- What it does: a crank turns on it, between two fixed plates.
- Plates: 16 mm reamed holes in line. Measured up from the lower plate's underside, the plates fill 0 to 10 mm and 82 to 90 mm.
- Crank: two dry-running bushes for a 16 mm shaft. The lower one is centred at 19 mm.
- Load: up to 4.8 kN across the pin at the lower bush, in a stall.
- Motion: the crank swings 61 degrees, slowly, about 50 lockings a day.
- It goes in from above and must come out again for service.
- Trolley parts pass over it: at most 8 mm may stand above the upper plate.
- Damp, dusty hall, -20 to 60 °C; 160 a year.

Bushes want a smooth shaft that does not rust, and paint is no use on a running surface. So the pin is turned from bright 303 stainless bar and ground to 15.95 mm, which slips through 16 mm holes.

The worst bending is between the lower plate's middle and the lower bush, 14 mm apart: 4,800 × 14 / (π × 15.95³ / 32) = 169 MPa. Even annealed 303 stands 190 MPa, and both plates support the pin.

For removal there is no head, only a groove for a standard circlip at each end, 15.2 mm across and 1.1 mm wide. The grooves begin 0.5 mm outside the plates, so the clips go on easily and no groove lies in the loaded length. The pin stands 6 mm out at each end, within the 8 mm allowed, which makes it 102 mm long. Both ends are alike, with 0.5 mm chamfers to lead it through the bushes.

The part in build123d (millimetres):

```python
"""Pivot pin, upright along Z: z = 0 is its middle, 45 mm above the lower plate's underside."""

from build123d import *

BEAM = 80
PIVOT_D = 16
PLATE_THICK = 10
PIN_PLAY = 0.05
LEAD_IN = 0.5
PIN_PROUD = 6
CLIP_SLOT = 1.1
CLIP_PLAY = 0.5
CLIPS = {16: (15.2, 3.7, 2.2), 12: (11.5, 3.3, 1.8)}  # DIN 471: groove, lug, width
PIVOT_GRIP = BEAM + PLATE_THICK


def half_section(points):
    """The section of a round piece, from (diameter, z) points."""
    with BuildSketch(Plane.XZ) as section:
        with BuildLine():
            Polyline([(d / 2, z) for d, z in points], close=True)
        make_face()
    return section.sketch


def clip_end(size, grip, proud):
    """A pin's end beyond what it holds, with the groove for its circlip."""
    d, groove, at = size - PIN_PLAY, CLIPS[size][0], grip + CLIP_PLAY
    return [(d, at), (groove, at), (groove, at + CLIP_SLOT), (d, at + CLIP_SLOT), (d, grip + proud - LEAD_IN), (d - 2 * LEAD_IN, grip + proud), (0, grip + proud)]


def clipped_pin(size, grip):
    end = clip_end(size, grip / 2, PIN_PROUD)
    return [*[(d, -z) for d, z in reversed(end)], *end]


PIVOT_PIN = clipped_pin(PIVOT_D, PIVOT_GRIP)

with BuildPart() as pin:
    revolve(half_section(PIVOT_PIN), Axis.Z)

result = pin.part
```
